- Keeps dust off the reaming cones of a kitchen juicer between uses. It is lifted off with one hand and put back without aiming.
- It rests on the strainer's flat flange, outer radius 69.5; the top of this flange is z 0. A lip of outer radius 67.6 stands 2 mm up inside it.
- The cones under it fill half an ellipsoid of radius 37 and height 74.5, centred on the axis 17.5 below z 0. Their tip is at z 57.
- On one side a knob stands 5.5 high, 77 mm from the axis.
- A shelf may be as low as z 93.
- It carries only its own weight. Kitchen air, citrus oil, warm washing-up water.
- The cones should stay visible.
- 200,000 a year.

With no load but its own weight, this is a thin clear shell. SAN shows the cones, and a straight-pull mould parted at the rim makes it in one shot.

The wall is 2 mm throughout. Its rim has an inner radius of 68, so it drops round the lip with 0.4 mm to spare and needs no catch. The outer radius of 70 stays 7 mm from the knob.

A low shoulder, 16 mm high, leads to a dome of 38 mm radius that follows the cones. The top is at z 64, so its inside clears their tip by 5 mm. The side leans in 0.4 mm over its height, which frees it from the mould.

Four 1.2 mm ribs sit in the corner under the shoulder. They start 2.5 mm above the rim and so pass over the 2 mm lip.

The part in CadQuery (millimetres):

```python
"""Dust cover."""

from math import cos, degrees, pi, radians, sin, tan
import cadquery as cq

DRAFT = 0.6
WALL = 2
COVER_R, COVER_H, SHOULDER_H, SHOULDER_R, COVER_DOME, COVER_RIBS = 70, 64, 16, 15, (38, 50), 4


def lean(height, angle=DRAFT):
    return abs(height) * tan(radians(angle))


def rib(length, width, root, tip, draft=DRAFT):
    """A drafted rib or core blade along z, length by width at its tip."""
    more = 2 * lean(tip - root, draft)
    return (
        cq.Workplane("XY", origin=(0, 0, tip))
        .rect(length, width)
        .workplane(offset=root - tip)
        .rect(length + more, width + more)
        .loft(ruled=True)
    )


def shoulder_arc(foot, corner, top, radius):
    """Start, middle and end of the arc that rounds the shoulder."""
    down, along = (foot - corner).normalized(), (top - corner).normalized()
    half = down.getAngle(along) / 2
    inward = (down + along).normalized()
    setback = radius / tan(half)
    middle = corner + inward * (radius / sin(half) - radius)
    return corner + down * setback, middle, corner + along * setback


def throat_arc(corner, top, size, radius):
    """Start, middle and end of the arc from the shoulder to the dome, and the dome's angle there."""
    along = (top - corner).normalized()
    up = cq.Vector(along.y, -along.x, 0)

    def touch(angle):
        point = cq.Vector(size[0] * cos(angle), COVER_H - COVER_DOME[1] + size[1] * sin(angle), 0)
        out = cq.Vector(size[1] * cos(angle), size[0] * sin(angle), 0).normalized()
        return point, out, point + out * radius

    # the arc's centre lies one radius above the shoulder
    low, high = 0, pi / 2
    for _ in range(60):
        angle = (low + high) / 2
        if (touch(angle)[2] - corner).dot(up) < radius:
            low = angle
        else:
            high = angle
    point, out, centre = touch(angle)
    return centre - up * radius, centre - (up + out).normalized() * radius, point, degrees(angle)


def cover_body(inset):
    """The revolved body of the dust cover, inset from its outside."""
    foot = cq.Vector(COVER_R - inset, 0, 0)
    corner = cq.Vector(COVER_R - inset - 0.4, SHOULDER_H - inset, 0)
    top = cq.Vector(0, SHOULDER_H + 1 - inset, 0)
    size = (COVER_DOME[0] - inset, COVER_DOME[1] - inset)
    wall_end, shoulder_mid, shoulder_end = shoulder_arc(foot, corner, top, SHOULDER_R - inset)
    throat_start, throat_mid, throat_end, angle = throat_arc(corner, top, size, 3 + inset)
    return (
        cq.Workplane("XZ")
        .moveTo(0, 0)
        .lineTo(foot.x, foot.y)
        .lineTo(wall_end.x, wall_end.y)
        .threePointArc(shoulder_mid, shoulder_end)
        .lineTo(throat_start.x, throat_start.y)
        .threePointArc(throat_mid, throat_end)
        .ellipseArc(size[0], size[1], angle, 90)
        .close()
        .revolve(360, (0, 0, 0), (0, 1, 0))
    )


blade = rib(17, 1.2, SHOULDER_H, WALL + 0.5).val()
ribs = (
    cq.Workplane("XY")
    .polarArray(COVER_R, 180 / COVER_RIBS, 360, COVER_RIBS)
    .eachpoint(lambda loc: blade.moved(loc))
)

cavity = cover_body(WALL).cut(ribs)
cover = cover_body(0).cut(cavity)

result = cover
```
